- Cargo hold of a toy robot, fixed under a hatch in its deck; it also carries the sprung lid.
- Datum: the lid's hinge axis at mid-width.
- Cargo: 60 x 50 x 15 mm, or 3 N.
- Hinge pin: steel, 2 x 90 mm, knurled at one end. Lid ears at 34.6 to 36.8 mm each side. The lid stops at 90 degrees.
- A lid spring each side, 37 to 42.7 mm out, 4.9 mm in diameter. Its lower leg runs 9 mm forward and needs support 2.45 mm below the axis.
- Deck bosses for 2 x 6 tapping screws: 74.5 forward, 41.5 out, 5.8 up; and 24.5 forward, 45 out, 0.8 up.
- The hatch rim ends 3.35 mm under the deck's curved skin; no gap for crumbs.
- A latch bolt, 9.6 mm wide, ends 84.4 forward, 17 to 19.8 up, in a notch that must be shut off from the inside.
- Wires run 17 mm below the axis.
- 50,000 a year.

Hold, hinge and lid stop belong in one piece, so that the lid can be fitted and tried on the bench. Moulded ABS does this.

The box has 1.8 mm walls with 1.5 degrees of draft. Its floor is about 61 mm wide in front and 70 mm long, and its underside stays 2 mm above the wires. A ledge 1.6 mm thick follows the deck's curve 3.4 mm under the skin and closes against the hatch rim. A plate 1.5 mm thick rises in front and shuts the bolt's notch.

Each side has two lugs, one inside the lid ear and one outside the spring. Their 1.98 mm bores grip the pin, and the tool needs side cores for them. The feet of the inner lugs stop the lid. Between the lugs a shelf carries the spring's leg.

The deck's four bosses end in wells that reach below the ledge. The screws go up through the wells' 1.6 mm floors, which leaves 4.4 mm of each 6 mm screw in its boss. Straight through the ledge, the same screws would come out through the deck's skin.

The model, in build123d:

```python
"""Cargo tub, drawn in its place in the toy: +x is left, -y forward, +z up. The brief's datum, the hinge axis at mid-width, lies at x = 0, y = 144.5, z = 78."""

import math
from functools import cache
from build123d import *

WALL = 2
THIN = 1.6
DRAFT = 1
SMALL = (2, 6)
SIDES = (1, -1)
DECK_LINE = [(-98, 60), (-92.5, 68.5), (-86, 75.7), (-77, 82.3), (-65, 87.2), (-46, 90.8), (-20, 93.7), (12, 94.8), (50, 93.9), (95, 91), (135, 86.4), (180, 79.3)]  # y, z along the middle
CAMBER_R = 480
HINGE = (144.5, 78)
LID_EAR_X = (34.6, 36.8)
LID_STOP = (32.8, 145.7, 70.6)
TUB_PLAN, TUB_FLOOR = [(0, 63, 0), (31.3, 63, 4), (35.3, 129.5, 4), (0, 138, 100)], 65
TUB_LEDGE, TUB_LUG_X, TUB_SLOT_Y, TUB_SCREWS = 3.4, (42.9, 44.9), 133, [(41.5, 70, 83.8), (45, 120, 78.8)]  # x, y, end of the deck's boss
COIL_R = 2.15
COIL_WIRE = 0.6
BOLT_Y = (60.1, 82.5)
BOLT_Z = (95, 97.8)
PIN_D = 2


def corner_points(corners, inset):
    """For each corner (x, y, radius) of an anticlockwise outline, moved in by inset: where its arc starts, its middle and its end."""
    points = [Vector(x, y) for x, y, _ in corners]
    for k, (*_, radius) in enumerate(corners):
        come, go = (points[k] - points[k - 1]).normalized(), (points[(k + 1) % len(points)] - points[k]).normalized()
        turn = math.atan2(come.cross(go).Z, come.dot(go))
        inward = Vector(0, 0, 1).cross(come + go).normalized()
        tip = points[k] + inward * inset / math.cos(turn / 2)
        radius = max(radius - math.copysign(1, turn) * inset, 0.3) if radius else 0
        leg = radius * abs(math.tan(turn / 2))
        if abs(turn) > 1e-6:
            yield tip - come * leg, tip + inward * math.copysign(radius / math.cos(turn / 2) - radius, turn), tip + go * leg


def outline(corners, inset=0.0):
    """A face on XY through corners (x, y) or (x, y, radius), moved in by inset."""
    corners = [(*c, 0)[:3] for c in corners]
    if sum(a[0] * b[1] - a[1] * b[0] for a, b in zip(corners, corners[1:] + corners[:1])) < 0:
        corners = corners[::-1]
    arcs, edges = list(corner_points(corners, inset)), []
    for (start, middle, end), following in zip(arcs, arcs[1:] + arcs[:1]):
        if (end - start).length > 1e-6:
            edges.append(Edge.make_three_point_arc(start, middle, end))
        edges.append(Edge.make_line(end, following[0]))
    return Face(Wire(edges))


def plan(half):
    """The corners of an outline that is symmetric about x = 0, from its left half."""
    return half + [(-x, *rest) for x, *rest in half[::-1] if x]


def oblong(x0, x1, y0, y1, radius=0.0):
    return [(x0, y0, radius), (x1, y0, radius), (x1, y1, radius), (x0, y1, radius)]


def prism(corners, z0, z1, draft=DRAFT, inset=0.0):
    """The outline at z0, moved in by inset and drawn to z1 with that draft."""
    base = Pos(0, 0, z0) * outline(corners, inset)
    if not draft:
        return Solid.extrude(base, (0, 0, z1 - z0))
    end = Pos(0, 0, z1) * outline(corners, inset + abs(z1 - z0) * math.tan(math.radians(draft)))
    return Solid.make_loft([base.outer_wire(), end.outer_wire()], ruled=True)


def across(corners, x0, x1, draft=0.0, inset=0.0):
    """An outline in (y, z) at x0, drawn to x1."""
    return Plane.YZ * prism(corners, x0, x1, draft, inset)


def block(x0, x1, y0, y1, z0, z1, draft=0.0, radius=0.0):
    return prism(oblong(x0, x1, y0, y1, radius), z0, z1, draft)


def post(at, d, z0, z1, draft=0.5):
    """A round post or hole of diameter d at z0 that narrows toward z1."""
    base = Plane((*at, z0), z_dir=(0, 0, z1 - z0))
    height = abs(z1 - z0)
    return Solid.make_cone(d / 2, d / 2 - height * math.tan(math.radians(draft)), height, base) if draft else Solid.make_cylinder(d / 2, height, base)


def post_x(at, d, x0, x1, draft=0.5):
    return Plane.YZ * post(at, d, x0, x1, draft)


def both(*solids):
    """The solids and their mirror images on the right side."""
    return [*solids, *(s.mirror(Plane.YZ) for s in solids)]


def pairs(places):
    return [(side * x, *rest) for x, *rest in places for side in SIDES if x or side > 0]


def between(rows, at, column=1):
    """Reads a table of rows by straight lines."""
    a, b = next((a, b) for a, b in zip(rows, rows[1:]) if at <= b[0] or b is rows[-1])
    return a[column] + (b[column] - a[column]) * (at - a[0]) / (b[0] - a[0])


def under(points, depth=0.0, bottom=40):
    """The face on YZ beneath a smooth line through the points, or beneath a line that lies depth under it."""
    line = Edge.make_spline([Vector(*p) for p in points])
    if depth:
        spots = [(k / 40) ** 1.5 for k in range(41)]
        line = Edge.make_spline([line @ s + (line % s).cross(Vector(0, 0, depth)) for s in spots])
    start, end = line @ 0, line @ 1
    return Plane.YZ * Face(Wire([line, *Wire.make_polygon([end, (end.X, bottom), (start.X, bottom), start], close=False).edges()]))


def deck_z(x, y):
    return between(DECK_LINE, y) - x * x / (2 * CAMBER_R)


@cache
def camber(depth=0.0):
    """All that lies depth or more under the deck's cambered top."""
    return Solid.make_loft([Pos(x, 0, -x * x / (2 * CAMBER_R)) * under(DECK_LINE, depth).outer_wire() for x in (-110, 0, 110)])


def tub_room(grow=0.0):
    with BuildPart() as room:
        add(prism(plan(TUB_PLAN), 100, TUB_FLOOR - grow, 1.5, -0.25 - grow))
        fillet(room.faces().sort_by(Axis.Z)[0].edges(), 1.5 + grow)
    return room.part


def tub_wells(grow=0.0):
    return [post((x, y), 4.8 + 2 * grow, z - grow, 100, -1) for x, y, z in pairs(TUB_SCREWS)]


def tub_pin():
    return post_x(HINGE, PIN_D - 0.02, LID_STOP[0] - 2, 70, 0)


def spring_pocket():
    """The room over the shelf that a lid spring's leg lies on."""
    return prism(oblong(36.5, TUB_LUG_X[0] + 0.1, TUB_SLOT_Y - 0.25, HINGE[0] - 4), HINGE[1] - COIL_R - COIL_WIRE / 2, 86, -3)


(hy, hz), (lug0, lug1) = HINGE, TUB_LUG_X
guard = (BOLT_Y[0] - 1.7, BOLT_Y[0] - 0.2)
ledge = [(0, guard[0]), (8.2, guard[0]), (10, guard[1]), (37, guard[1]), (46.5, 65, 3), (46.5, 75, 3), (40.5, 82, 3), (41.5, 109, 3), (50, 115, 3), (50, 125, 3), (lug1 + 0.3, 131, 2), (lug1 + 0.3, hy + 3.6),
         (lug0 - 0.2, hy + 3.6), (lug0 - 0.2, TUB_SLOT_Y), (LID_EAR_X[0] - 0.6, TUB_SLOT_Y, 2), (LID_EAR_X[0] - 0.6, hy - 1.5, 2), (1.5, hy - 1.5, 1.5), (1.5, hy - 5), (0, hy - 5)]
with BuildPart() as tub:
    add(prism(plan(ledge), 70, 100, 0) - camber(TUB_LEDGE + THIN))
    add([tub_room(1.8), *tub_wells(THIN)])
    # Outer lugs for the hinge pin, shelves for the springs, and inner lugs whose feet stop the open lid
    shelf = hz - COIL_R - COIL_WIRE / 2
    add(both(block(lug0 - 0.05, lug1 + 0.05, TUB_SLOT_Y - 1.8, hy + 3.4, 86, shelf - THIN, 0.5), block(LID_STOP[0], lug0 + 1, TUB_SLOT_Y - 1.9, TUB_SLOT_Y - 0.1, 86, shelf - THIN, 0.5)))
    add(both(block(38.2, lug0 + 1, TUB_SLOT_Y - 1, hy - 4.5, shelf - THIN, shelf)))
    x, y, z = LID_STOP
    stop = across([(126, 90), (126, TUB_FLOOR), (y - 0.05, TUB_FLOOR + 2), (y, z), (hy + 2.9, hz - 1), (hy + 2.9, hz + 2.9, 2.8), (hy - 2, hz + 2.9), (hy - 2, 90)], x - 2, x + 2)
    add(both(stop & block(x - 1.3, x + 1.15, 120, 150, 86, 60, 0.5)))
    add(camber(TUB_LEDGE), mode=Mode.INTERSECT)
    add(both(block(lug0 + 0.05, lug1 - 0.05, hy - 3.5, hy + 3.3, hz + 1.1, 86, 0.5) & camber(WALL + 0.2)))
    add(block(-8, 8, *guard, deck_z(0, guard[1]) - TUB_LEDGE - 0.5, BOLT_Z[1] + 0.2, 0.5, 0.5))  # shuts the bolt's notch from behind
    add([tub_room(), *tub_wells(), *both(tub_pin(), spring_pocket())], mode=Mode.SUBTRACT)
    add([post((x, y), SMALL[0] + 0.3, z - 3, z + 1, 0) for x, y, z in pairs(TUB_SCREWS)], mode=Mode.SUBTRACT)

result = tub.part
```
